- Strikes a swinging bronze bell from inside, on both sides. Datum: its pivot pin.
- Pivot: a fixed 10 mm pin in a fork with a 17 mm gap, whose root is 14 mm above the pin. A bought bush, 14 mm outside and 16 mm long, runs on the pin.
- Bell: the thickest wall is 159 mm below the pin, at 114 mm inside radius. The lip is 175 mm below.
- The bell swings like a 230 mm pendulum about an axis 63 mm above the pin. The clapper must fly further than the bell, or it stays silent.
- Mass 0.6 to 1.0 kg.
- Blows: about two a second, at an estimated 1.4 m/s and up to 2.6 m/s after a snatched rope.
- Nothing beyond 330 mm from the pin.
- Its lower end hangs in the weather; painted yearly.
- 60 a year.

To outrun the bell, the clapper's own pendulum must be clearly longer than 230 − 63 = 167 mm. I put a 58 mm ball 197 mm below the pin and a flight below that, which brings the length to an estimated 198 mm. The centre of percussion then lies at the ball, so a blow hardly jerks the pin.

It is ductile iron, sand cast lying down, about 0.8 kg. The mould parts along the shank, and the eye's rim is crowned by 0.8 mm for draft.

The shank is 12 mm thick and swells from 135 mm down to 17.5 mm at the ball, where each blow bends it most. An 8 mm fillet joins them. The flight is deeper along the swing than across it, 48 against 23 mm near its end, and stops 253 mm below the pin.

The eye is 24 mm in diameter, faced to 16 mm and bored 14 mm for the pressed bush. That leaves 1 mm of float in the fork.

The part in CadQuery (millimetres):

```python
"""Clapper."""

import math

import cadquery as cq

EYE_D, EYE_W, EYE_CROWN, EYE_FILLET, EYE_BORE = 24, 16, 0.8, 2, 14  # reamed H7 for the bush
BALL_D, BALL_H, BALL_DROP, STEM_R, NECK_FILLET = 58, 38, 197, (6, 10), 8
SWELL_DROP = 135  # from here the stem swells to the ball, where each blow bends it most
FLIGHT = [(211, 28, 34), (222, 14.5, 25), (231, 14, 30), (240, 18, 39), (249, 23, 48)]  # (drop, width, depth)
CLAPPER_L, FLIGHT_FILLET = 253, 2
FLIGHT_END = (CLAPPER_L, 8, 16)


def neck_arc():
    """The neck fillet's ends in the half profile: angle and point on the ball, point on the stem."""
    a, b = BALL_D / 2, BALL_H / 2
    foot = cq.Vector(STEM_R[1], -BALL_DROP)
    outward = cq.Vector(BALL_DROP - SWELL_DROP, STEM_R[1] - STEM_R[0]).normalized()
    low, high = 0, math.pi / 2
    for _ in range(50):
        angle = (low + high) / 2
        on_ball = cq.Vector(a * math.cos(angle), b * math.sin(angle) - BALL_DROP)
        normal = cq.Vector(b * math.cos(angle), a * math.sin(angle)).normalized()
        centre = on_ball + normal * NECK_FILLET
        if (centre - foot).dot(outward) > NECK_FILLET:
            low = angle
        else:
            high = angle
    on_stem = centre - outward * NECK_FILLET
    return math.degrees(angle), (on_ball.x, on_ball.y), (on_stem.x, on_stem.y)


def clapper_blank(eye_width):
    """The clapper with its eye still solid."""
    flight = cq.Workplane("XY")
    for rows in (FLIGHT, [FLIGHT[-1], FLIGHT_END]):
        sections = [
            cq.Wire.makeEllipse(
                width / 2, depth / 2, cq.Vector(0, 0, -drop), cq.Vector(0, 0, 1), cq.Vector(1, 0, 0)
            )
            for drop, width, depth in rows
        ]
        flight = flight.union(cq.Workplane(obj=cq.Solid.makeLoft(sections)))
    flight = flight.edges().filter(lambda e: abs(e.Center().z + FLIGHT[-1][0]) < 0.1).fillet(FLIGHT_FILLET)

    neck_angle, on_ball, on_stem = neck_arc()
    blank = (
        cq.Workplane("XZ")
        .moveTo(0, -BALL_DROP - BALL_H / 2)
        .ellipseArc(BALL_D / 2, BALL_H / 2, -90, 0)
        .ellipseArc(BALL_D / 2, BALL_H / 2, 0, neck_angle)
        .tangentArcPoint(on_stem, relative=False)
        .lineTo(STEM_R[0], -SWELL_DROP)
        .lineTo(STEM_R[0], 0)
        .lineTo(0, 0)
        .close()
        .revolve(360, (0, 0, 0), (0, 1, 0))
        .union(flight)
    )

    side, rim = eye_width / 2, EYE_D / 2 - EYE_CROWN
    eye = (  # the eye's rim is crowned, for draft
        cq.Workplane("XZ")
        .moveTo(-side, rim)
        .threePointArc((0, EYE_D / 2), (side, rim))
        .lineTo(side, 0)
        .lineTo(-side, 0)
        .close()
        .revolve(360, (0, 0, 0), (1, 0, 0))
    )
    return (
        blank.union(eye)
        .edges(cq.selectors.BoxSelector(
            (-EYE_D, -EYE_D, -EYE_D), (EYE_D, EYE_D, -EYE_D / 4), boundingbox=True
        ))
        .fillet(EYE_FILLET)
    )


bore = cq.Workplane("YZ").circle(EYE_BORE / 2).extrude(EYE_W / 2, both=True)
clapper = clapper_blank(EYE_W).cut(bore)

result = clapper
```
